The last link of a lifting arm runs level from its hinge, then slopes down to the tool. This piece is the level stretch.

Datum: the hinge's axis at x = 0, mid-height z = 0, y to the left.
- It is welded to an upright steel hub, 54 mm across.
- At x = 276, z = 0 it meets a 45 x 45 x 3 steel tube with 4.5 mm corners that falls at 45°, also welded.
- Load: 376 N down at x = 675, plus the link's own 4.7 kg.
- Two 4 mm air lines run inside. One enters the left wall at x = 58, z = -10 through a 30 x 14 grommet; the other enters from below at x = 175 through a 36 x 12 grommet. Both fit 3 mm walls. The lines are tied to the left wall between x = 95 and 245.
- It is swung by hand, so keep it light. Forty a year.

The falling tube and the grommets both point to 45 x 45 x 3 tube, so I check whether it is strong enough. At the left opening the moment is about 245 N·m, and with 14 mm cut from that wall the stress is about 40 MPa. That is low for S355, and the piece weighs about 1 kg.

It is sawn from stock. The far end is mitred at 22.5°, half the bend, so that both tubes show the same section at the joint and the weld runs round evenly. The near end is milled to a 54 mm saddle that fits the hub.

The side opening leaves the top and bottom walls whole, and they carry most of the bending. The one below is only 12 mm wide and leaves most of the bottom wall.

Two 3 mm slits and two 5 mm holes in the left wall take the ties. All openings are milled before welding and painting.

CAD program (CadQuery, mm):

```python
"""Neck tube."""

from math import radians, tan
import cadquery as cq

HUB_D = 54
NECK_W, NECK_H, NECK_WALL, NECK_CORNER, NECK_START = 45, 45, 3, 4.5, 16
NECK_KNEE = 276
NECK_SLOPE = 45
NECK_NOTCH, NECK_NOTCH_AT, NECK_SLOT, NECK_UNDER_X = (30, 14), (58, -10), (36, 12), 175


def rounded_bar(w, h, corner, start, length):
    return (
        cq.Workplane("YZ", origin=(start, 0, 0))
        .rect(w, h)
        .extrude(length)
        .edges("|X")
        .fillet(corner)
    )


def neck_tube(start, start_mitre, end, end_mitre):
    """Tube along x, sawn off through its axis at start and end; a mitre leans the cut forward at the top."""
    first, length = start - NECK_H, end - start + 2 * NECK_H
    outer = rounded_bar(NECK_W, NECK_H, NECK_CORNER, first, length)
    inner = rounded_bar(
        NECK_W - 2 * NECK_WALL, NECK_H - 2 * NECK_WALL, NECK_CORNER - NECK_WALL, first, length
    )
    start_lean = NECK_H * tan(radians(start_mitre))
    end_lean = NECK_H * tan(radians(end_mitre))
    side = (
        cq.Workplane("XZ")
        .polyline([
            (start - start_lean, -NECK_H),
            (end - end_lean, -NECK_H),
            (end + end_lean, NECK_H),
            (start + start_lean, NECK_H),
        ])
        .close()
        .extrude(NECK_W, both=True)
    )
    return outer.cut(inner).intersect(side)


hub = cq.Workplane("XY").circle(HUB_D / 2).extrude(NECK_H, both=True)

# one air line enters the left wall here
notch = (
    cq.Workplane("XZ")
    .center(*NECK_NOTCH_AT)
    .rect(*NECK_NOTCH)
    .extrude(-NECK_W)
    .edges("|Y")
    .fillet(4)
)

# slits and holes for the ties of the lines
ties = (
    cq.Workplane("XZ")
    .pushPoints([(154, 10)])
    .slot2D(114, 3)
    .pushPoints([(232, -8)])
    .slot2D(22, 3)
    .pushPoints([(221, 10), (210, -8)])
    .circle(2.5)
    .extrude(-NECK_W)
)

under_slot = cq.Workplane("XY").center(NECK_UNDER_X, 0).slot2D(*NECK_SLOT).extrude(-NECK_H)

result = (
    neck_tube(NECK_START, 0, NECK_KNEE, NECK_SLOPE / 2)
    .cut(hub)
    .cut(notch)
    .cut(ties)
    .cut(under_slot)
)
```
